The shaft of a 3 kW servo motor, turning at up to 3000 rpm. Positions are from the mounting face, minus toward the driven machine.

- Output: 24 h6 from -65 to -5, key 8 x 7 x 50 centred at -37, M8 thread in the end.
- Bearings: 30 x 62 x 16 from 6 to 22, its inner ring held against outward pull; 25 x 52 x 15 from 139 to 154.
- Rotor core: 27.5 to 127.5, bore 36.08, with a tab 4.9 wide reaching in to radius 16.04. A 2 mm plate with bore 35.98 is pressed on at each end.
- The rear wall starts at 156.5, with a 21 mm hole. Behind it a sensor hub with a 9 mm bore seats on the end at 166, held by one M4 screw.
- Loads: 780 N across at -37, 340 N along either way, 43 Nm.
- 10,000 a year.

The worst section is the inner end of the keyway, where a 20 mm circle of metal remains. It sees 25 MPa in bending and 27 MPa in torsion, 54 MPa combined. Plain C45 yields above 300, so no alloy steel is needed. The shaft is turned from bar, its keyways are milled, and the seats are ground between centres. For these, both end threads open in 60° cones that end clear of the thread: from 12.2 mm at the face down to 8.4 at the M8, and from 5.5 down to 4.3 at the M4. In a 90° cone a 60° grinding centre would bear only on the edge of the thread. Each cone runs on as a plain bore of its smaller diameter, 2 mm long at the M8 and 1.2 at the M4, before the thread starts, or the centre would still land on the thread. The threads so start 5.3 and 2.2 mm deep, and keep 14.7 and 7.8 mm of full length.

Diameters step so that everything goes on from its own end. A 39 mm collar at 22 stops the front bearing and takes outward pull. Inward push rests on the press fit, so the journals are 0.015 mm over the bearing bores within a narrow band. Reliefs 2 mm wide let the grinding wheel run out at the bearings' shoulders.

The core seat is 36.02 mm: tight in the end plates, loose in the core, which is glued. A 5 mm keyway takes its tab. The rear journal ends at 155.8, so a blow on the tip lands on the wall after 0.7 mm.

The model, in build123d:

```python
"""Shaft. The key lies toward +X."""

from math import radians, tan
from build123d import *

LEAD_IN, ROOT = 0.5, 0.4  # chamfer of the collar and of the steps at the rear end; radius in turned corners
PITCH = {2.5: 0.45, 3: 0.5, 4: 0.7, 5: 0.8, 8: 1.25}
FRONT_BORE = 30
FRONT_W = 16
FRONT_Z = 6
REAR_BORE = 25
REAR_W = 15
REAR_Z = 139
JOURNAL_GRIP = 0.015
WAVE_GAP = 2.5
FRONT_BACK, REAR_BACK = FRONT_Z + FRONT_W, REAR_Z + REAR_W
CHAMBER_Z = REAR_BACK + WAVE_GAP
STACK_Z = 27.5
STACK_L = 100
STACK_END = STACK_Z + STACK_L
SHAFT_R, SHAFT_TIP, SHAFT_STEP, SHAFT_CHAMFER = 11.997, -65, -5, 1  # the driven machine's hub seats on the step
JOURNAL_LEAD = (0.5, 1.5)  # taper behind the step: high and long
END_TAP, END_CENTRE = 20, (12.2, 8.4, 2)  # centres: diameters at the face and of the plain bore, and the bore's length
KEY_W = 8
KEY_H = 7
KEY_L = 50
KEYWAY_W = 7.97
KEY_DEPTH = 4
KEY_Z = -37
SHOULDER_R, CORE_SEAT_R, NECK_R, PASS_R, TAIL_R = 19.5, 18.01, 15.5, 10, 4.49
TAIL_Z, TAIL_END, TAIL_TAP, TAIL_CENTRE = 159, 166, 10, (5.5, 4.3, 1.2)
SPLINE_W, SPLINE_DEPTH = 5, 2.3  # keyway for the laminations' tab
UNDERCUT_W, UNDERCUT = 2, 0.3  # at the ground shoulders
END_STOP = 0.7  # a shaft that is driven inward lands on the rear wall after this, 0.4 short of the sensor's chips
PLATE_T = 2


def lean(height, angle):
    return height * tan(radians(angle))


def outline(points, plane=Plane.XY):
    """A face through corners (x, y) or (x, y, radius)."""
    with BuildSketch(plane) as face:
        Polygon(*[p[:2] for p in points], align=None)
        for radius in {p[2] for p in points if len(p) > 2}:
            spots = [Vector(p[:2]) for p in points if p[2:] == (radius,)]
            fillet([v for v in face.vertices() if any((Vector(v) - s).length < 1e-6 for s in spots)], radius)
    return face.sketch


def section(points):
    """Half of a round piece, through corners (r, z) or (r, z, radius)."""
    return outline(points, Plane.XZ)


def drill_depth(thread, depth):
    return depth + 1.5 * PITCH[thread] + 0.1


def tapped(thread, depth):
    """Section of a blind tapped hole that runs from the origin along +Z."""
    core, deep = (thread - PITCH[thread]) / 2, drill_depth(thread, depth)
    return section([(0, 0), (thread / 2, 0), (thread / 2, depth), (core, depth), (core, deep), (0, deep + lean(core, 20))])


def centre(mouth, bore, length):
    """Section of a 60 degree grinding centre along +Z, with a plain bore that keeps the grinder's centre off the thread."""
    deep = lean((mouth - bore) / 2, 60)
    return section([(0, 0), (mouth / 2, 0), (bore / 2, deep), (bore / 2, deep + length), (0, deep + length)])


def cutter(profile):
    with BuildPart() as tool:
        revolve(profile)
    return tool.part


def from_front(z):
    return Plane.XY.offset(z)


def from_rear(z):
    return Plane((0, 0, z), (1, 0, 0), (0, 0, -1))


FRONT_JOURNAL_R, REAR_JOURNAL_R = (FRONT_BORE + JOURNAL_GRIP) / 2, (REAR_BORE + JOURNAL_GRIP) / 2
CORE_SEAT_Z, CORE_SEAT_END, JOURNAL_END = STACK_Z - PLATE_T, STACK_END + PLATE_T + 2, CHAMBER_Z - END_STOP
SPLINE_Z = STACK_Z - SPLINE_W / 2 + 1.5  # middle of the keyway's round end


def undercut(r, z):
    """Corners of a grinding relief in a seat of radius r, from z toward the rear."""
    return [(r, z), (r - UNDERCUT, z), (r - UNDERCUT, z + UNDERCUT_W), (r, z + UNDERCUT_W)]


with BuildPart() as shaft:
    revolve(section([
        (0, SHAFT_TIP), (SHAFT_R - SHAFT_CHAMFER, SHAFT_TIP), (SHAFT_R, SHAFT_TIP + SHAFT_CHAMFER), (SHAFT_R, SHAFT_STEP, 0.8),
        (FRONT_JOURNAL_R - JOURNAL_LEAD[0], SHAFT_STEP), (FRONT_JOURNAL_R, SHAFT_STEP + JOURNAL_LEAD[1]), *undercut(FRONT_JOURNAL_R, FRONT_BACK - UNDERCUT_W)[:3],
        (SHOULDER_R - LEAD_IN, FRONT_BACK), (SHOULDER_R, FRONT_BACK + LEAD_IN), (SHOULDER_R, CORE_SEAT_Z), (CORE_SEAT_R, CORE_SEAT_Z, ROOT),
        (CORE_SEAT_R, CORE_SEAT_END - 1), (NECK_R, CORE_SEAT_END + 1.5), (NECK_R, REAR_Z), *undercut(REAR_JOURNAL_R, REAR_Z)[1:],
        (REAR_JOURNAL_R, JOURNAL_END - LEAD_IN), (REAR_JOURNAL_R - LEAD_IN, JOURNAL_END), (PASS_R, JOURNAL_END, ROOT), (PASS_R, TAIL_Z - LEAD_IN),
        (PASS_R - LEAD_IN, TAIL_Z), (TAIL_R, TAIL_Z, 0.8), (TAIL_R, TAIL_END - LEAD_IN), (TAIL_R - LEAD_IN, TAIL_END), (0, TAIL_END)]))
    with Locations(from_front(SHAFT_TIP)):
        add(cutter(tapped(8, END_TAP)), mode=Mode.SUBTRACT)
        add(cutter(centre(*END_CENTRE)), mode=Mode.SUBTRACT)
    with Locations(from_rear(TAIL_END)):
        add(cutter(tapped(4, TAIL_TAP)), mode=Mode.SUBTRACT)
        add(cutter(centre(*TAIL_CENTRE)), mode=Mode.SUBTRACT)
    with BuildSketch(Plane.YZ.offset(SHAFT_R - KEY_DEPTH)):
        with Locations((0, KEY_Z)):
            SlotCenterToCenter(KEY_L - KEY_W, KEYWAY_W, rotation=90)
    extrude(amount=KEY_H, mode=Mode.SUBTRACT)
    with BuildSketch(Plane.YZ.offset(CORE_SEAT_R - SPLINE_DEPTH)):
        with Locations((0, (SPLINE_Z + CORE_SEAT_END + 2) / 2)):
            SlotCenterToCenter(CORE_SEAT_END + 2 - SPLINE_Z, SPLINE_W, rotation=90)
    extrude(amount=KEY_H, mode=Mode.SUBTRACT)

result = shaft.part
```
